Barrel of a small double-acting air cylinder, 7 bar, 15 mm stroke. Datum: rod axis at the rear face, z along the rod, y up, in mm.

- The rear face seats on a body with M3 threads at x=±11, y=0, and 2 mm dowels at x=±7.5, y=4.3, standing out 2.4. Air arrives there at y=−3.5 for the piston's rear and at y=−9.7 for the rod side, each through a 3 × 1 O-ring seated in the body.
- The piston runs in a 13 bore, its rear reaching z=2.
- The head, 13.4 in diameter with a 13.9 rim, fills z=23.7 to z=29.9. Up to z=25.3 it is only a 10.5 nose, round which the rod side's air enters. A DIN 472 circlip 14 × 1 holds it.
- A carrier slides below: floor at y=−13.5, rails 24 apart up to y=−8.5. Its flange comes to z=35.5.
- A 7 mm stop screw hits the front face at y=−9.5 with 73 N.
- A cylinder switch goes on top; the body leaves room to y=14.3, 11 wide.

1,000 a year.

The outline needs two screw ears and a switch slot along its full length. An extruded 6063-T6 profile gives both, and sawing it to 32 mm leaves mainly boring and drilling. Hard anodising protects the bore from the sliding seal.

The underside lies at y=−13, 0.5 mm above the carrier.

The bore steps from 13 to 13.5 and 14 mm over 30° ramps. The piston seal thus passes the air hole, and the head seal the circlip groove, without touching an edge.

Air for the rod side runs through a 2.2 mm drilling in the wall to a 1.5 mm cross hole at z=24.2. The cross hole's outer end has a seat for a 2.5 mm ball plug.

Two blind holes, 5.6 mm wide and 29 mm deep, save about 4 g. They leave 1.8 mm to the 13.5 mm part of the bore, where 7 bar causes 0.7 × 13.5 / (2 × 1.8) = 2.6 MPa.

The part in CadQuery (millimetres):

```python
"""Cylinder barrel."""

from math import radians, tan
import cadquery as cq

ROD_T = 15  # the rod's height in the body's frame; any other _T less this is y from the rod
LEAD = 0.3  # lead-in on small bores and shaft ends
POINT = 140  # angle of the drills
DOWEL_LENGTH = 6
DOWEL_PITCH = 15
DOWEL_T = 19.3
DOWEL_SLIP = 2.1
REAR_FEED_T, ROD_FEED_T = 11.5, 5.3  # where the air crosses from body to barrel
AIR_WAY, AIR_WAY_LENGTH, CROSS_HOLE, CROSS_Z = 2.2, 25.6, 1.5, 24.2  # in the barrel's wall
BALL_SEAT = 2.45
BALL_DEPTH = 2
BALL_PILOT, BALL_PILOT_DEPTH = 2.3, 2.6
BARREL_LENGTH = 32
BARREL_WIDTH, BARREL_UNDER, BARREL_OVER = 21, 13, 7.2
EAR_SPAN, EAR_HEIGHT, EAR_RADIUS = 32, 7.6, 1.5
EAR_ROOT_UNDER, EAR_ROOT_OVER, EAR_ROOT_X = 5, 4.4, 11.5
PROFILE_RADIUS, SLOT_RADIUS = 0.8, 0.4
RAIL_WIDTH, RAIL_TOP = 7.6, 13.7
SLOT_MOUTH, SLOT_FLOOR = 4, 9.5
SLOT_WIDTH, SLOT_LIP = 5.2, 1.3
BARREL_SCREW_PITCH = 22
BARREL_SCREW_HOLE, BARREL_COUNTERBORE, BARREL_COUNTERBORE_DEPTH = 3.4, 6, 1.7  # the heads lie flush
LIGHTENING, LIGHTENING_DEPTH, LIGHTENING_PITCH, LIGHTENING_Y = 5.6, 29, 13.2, -9.2  # two blind holes that the body covers
BORE, BORE_FLOOR = 13, 1.5
HEAD_SEAT, HEAD_SEAT_Z = 13.5, 23.3  # the piston seal passes the cross hole untouched here
CLIP_BORE, CLIP_BORE_Z = 14, 29  # the head seal passes the circlip's groove untouched here
CLIP_GROOVE = 14.6
CLIP_GROOVE_WIDTH = 1.1
CLIP_EDGE = 0.9
SEAL_LEAD, SEAL_LEAD_ANGLE = 0.25, 30  # each step of the bore is such a ramp
LEAD_SLOPE = tan(radians(SEAL_LEAD_ANGLE))
CLIP_GROOVE_Z = BARREL_LENGTH - CLIP_EDGE - CLIP_GROOVE_WIDTH


def both_sides(half):
    """A closed outline from its right half, counter-clockwise; a corner is (x, y) or (x, y, radius)."""
    return [*half, *[(-x, *rest) for x, *rest in reversed(half)]]


def rounded(corners):
    """A sketch of an outline, with the radii that its corners name."""
    points = [corner[:2] for corner in corners]
    outline = cq.Sketch().polygon([*points, points[0]])
    for x, y, radius in (corner for corner in corners if len(corner) == 3):
        outline = outline.vertices(cq.selectors.NearestToPointSelector((x, y, 0))).fillet(radius).reset()
    return outline


def turned(profile):
    """A solid of revolution about z from (radius, z) points."""
    return cq.Workplane("XZ").polyline(profile).close().revolve(360, (0, 0), (0, 1))


def cone_depth(diameter, angle=POINT):
    return diameter / 2 / tan(radians(angle / 2))


def drilling(diameter, depth, mouth=0, point=POINT):
    """The room of a drilled hole from z = 0 up, with the drill's point and a chamfer at its mouth."""
    r = diameter / 2
    start = [(r + mouth, 0), (r, mouth)] if mouth else [(r, 0)]
    return turned([(0, 0), *start, (r, depth), (0, depth + cone_depth(diameter, point))])


EARS = [(side * BARREL_SCREW_PITCH / 2, 0) for side in (1, -1)]
DOWELS = [(side * DOWEL_PITCH / 2, DOWEL_T) for side in (1, -1)]
LIGHTENINGS = [(side * LIGHTENING_PITCH / 2, LIGHTENING_Y) for side in (1, -1)]
BARREL_OUTLINE = both_sides([
    (BARREL_WIDTH / 2, -BARREL_UNDER, PROFILE_RADIUS),
    (BARREL_WIDTH / 2, -EAR_ROOT_UNDER, PROFILE_RADIUS),
    (EAR_SPAN / 2, -EAR_HEIGHT / 2, EAR_RADIUS),
    (EAR_SPAN / 2, EAR_HEIGHT / 2, EAR_RADIUS),
    (EAR_ROOT_X, EAR_ROOT_OVER, PROFILE_RADIUS),
    (BARREL_WIDTH / 2, BARREL_OVER, PROFILE_RADIUS),
    (RAIL_WIDTH / 2, BARREL_OVER, SLOT_RADIUS),
    (RAIL_WIDTH / 2, RAIL_TOP, PROFILE_RADIUS),
    (SLOT_MOUTH / 2, RAIL_TOP, SLOT_RADIUS),
    (SLOT_MOUTH / 2, RAIL_TOP - SLOT_LIP),
    (SLOT_WIDTH / 2, RAIL_TOP - SLOT_LIP, SLOT_RADIUS),
    (SLOT_WIDTH / 2, SLOT_FLOOR, SLOT_RADIUS),
])

lead_length = SEAL_LEAD / LEAD_SLOPE
clip_top = CLIP_GROOVE_Z + CLIP_GROOVE_WIDTH
barrel = cq.Workplane("XY").placeSketch(rounded(BARREL_OUTLINE)).extrude(BARREL_LENGTH)

# Bore, head seat and circlip groove, with a ramp for each seal
barrel = barrel.cut(turned([
    (0, BORE_FLOOR), (BORE / 2, BORE_FLOOR), (BORE / 2, HEAD_SEAT_Z - lead_length), (HEAD_SEAT / 2, HEAD_SEAT_Z),
    (HEAD_SEAT / 2, CLIP_BORE_Z - lead_length), (CLIP_BORE / 2, CLIP_BORE_Z), (CLIP_BORE / 2, CLIP_GROOVE_Z),
    (CLIP_GROOVE / 2, CLIP_GROOVE_Z), (CLIP_GROOVE / 2, clip_top), (CLIP_BORE / 2, clip_top),
    (CLIP_BORE / 2, BARREL_LENGTH - lead_length), (CLIP_BORE / 2 + SEAL_LEAD, BARREL_LENGTH), (0, BARREL_LENGTH),
]))
barrel = (
    barrel.copyWorkplane(cq.Workplane("XY", origin=(0, 0, BARREL_LENGTH)))
    .pushPoints(EARS)
    .cboreHole(BARREL_SCREW_HOLE, BARREL_COUNTERBORE, BARREL_COUNTERBORE_DEPTH)
)
for x, t in DOWELS:
    barrel = barrel.cut(drilling(DOWEL_SLIP, DOWEL_LENGTH / 2, LEAD).translate((x, t - ROD_T, 0)))
for x, y in LIGHTENINGS:
    barrel = barrel.cut(drilling(LIGHTENING, LIGHTENING_DEPTH).translate((x, y, 0)))

# Air to the rear of the piston, and along the wall and across to its rod side
rear_feed = cq.Workplane("XY", origin=(0, REAR_FEED_T - ROD_T, 0)).circle(AIR_WAY / 2).extrude(BORE_FLOOR)
rod_feed = drilling(AIR_WAY, AIR_WAY_LENGTH).translate((0, ROD_FEED_T - ROD_T, 0))
under = cq.Workplane("XZ", origin=(0, -BARREL_UNDER, CROSS_Z))
cross_hole = under.circle(CROSS_HOLE / 2).extrude(-BARREL_UNDER)
ball_pilot = (
    drilling(BALL_PILOT, BALL_PILOT_DEPTH, LEAD)
    .rotate((0, 0, 0), (1, 0, 0), -90)
    .translate((0, -BARREL_UNDER, CROSS_Z))
)
ball_seat = under.circle(BALL_SEAT / 2).extrude(-BALL_DEPTH)
barrel = barrel.cut(rear_feed).cut(rod_feed).cut(cross_hole).cut(ball_pilot).cut(ball_seat)

result = barrel
```
